Spray from a leaking pipe must not reach the switchgear in a wall-mounted steel box. This piece closes its front.
- Box rim: 770 × 476 mm outside. Datum: its centre.
- Solid corners with M6 threads, 377 mm to each side and 230 mm above and below.
- A foam seal, 4 mm thick, lies on the rim and works at 2.8 mm.
- The main switch's 50 mm knob comes through, 55 mm to the right and 105 mm above. Its rubber bezel needs a 56 mm hole.
- Cable glands stand out from the box's sides, starting 50 mm behind the rim.
- One electrician takes it off and refits it. 200 a year.

A flat plate would bow between screws 754 mm apart and let the foam go slack. I fold a shallow tray from 1.9 mm DC01 steel instead. Its 25 mm flanges stiffen the edges, and also lap over the rim, so along the sides spray must turn back on itself to reach the seal. At each corner the flanges leave a 4 mm slot, where spray can strike the foam directly. There the foam must keep it out alone, pressed by the screw beside it.

The tray is 786 × 492 mm outside, which leaves 6 mm round the box: enough to put it on without scraping the paint. With the seal squeezed, the flanges reach 20 mm behind the rim and stay well clear of the glands.

Four 7 mm holes match the corners, so there are only four screws to undo. The switch gets its 56 mm hole. Whether the foam stays tight halfway along the long sides is still to be tested with a water jet. Laser cutting, four folds and light grey powder complete it. I have the powder masked under the four screw heads, in 12 mm circles: the foam insulates the cover from the box, so only the screws can earth it if a live wire touches it. An M6 button head is 10.5 mm across and can sit 0.5 mm off centre in its hole, so a circle under 11.5 mm could leave it resting on powder. A smear of grease keeps rust off the bare steel.

The part in CadQuery (millimetres):

```python
"""Box cover, z up. Its outer face is on y = 0, centred on the box and 4.7 mm in front of the rim."""

import cadquery as cq

SHEET = 1.9
RELIEF = 2.5  # a flange ends so many thicknesses short of a corner
BOX = (770, 150, 476)
COVER_LAP = 25
BOX_CORNER = 15.875
COVER_SCREWS = [(i * (BOX[0] - BOX_CORNER) / 2, k * (BOX[2] - BOX_CORNER) / 2) for i in (-1, 1) for k in (-1, 1)]
DIN_Z = (105, -115)
SWITCH_X = 55


def channel(t, width, depth, length):
    """A sheet along z with two flanges toward +y, bent at an inside radius of one thickness."""
    outer = (
        cq.Workplane("XY")
        .box(width, depth, length, centered=(True, False, True))
        .edges("|Z and <Y")
        .fillet(2 * t)
    )
    inner = (
        cq.Workplane("XY")
        .box(width - 2 * t, depth, length, centered=(True, False, True))
        .edges("|Z and <Y")
        .fillet(t)
        .translate((0, t, 0))
    )
    return outer.cut(inner)


def tray(t, width, depth, height):
    """A sheet on y = 0 with four flanges toward +y."""
    corner = RELIEF * t
    upright = channel(t, width, depth, height - 2 * corner)
    level = channel(t, height, depth, width - 2 * corner).rotate((0, 0, 0), (0, 1, 0), 90)
    return upright.union(level)


result = (
    tray(SHEET, BOX[0] + 16, COVER_LAP, BOX[2] + 16)
    .copyWorkplane(cq.Workplane("XZ"))
    .pushPoints(COVER_SCREWS)
    .hole(7, SHEET)  # powder masked 12 mm across, so that the screws earth the cover
    .pushPoints([(SWITCH_X, DIN_Z[0])])
    .hole(56, SHEET)
)
```
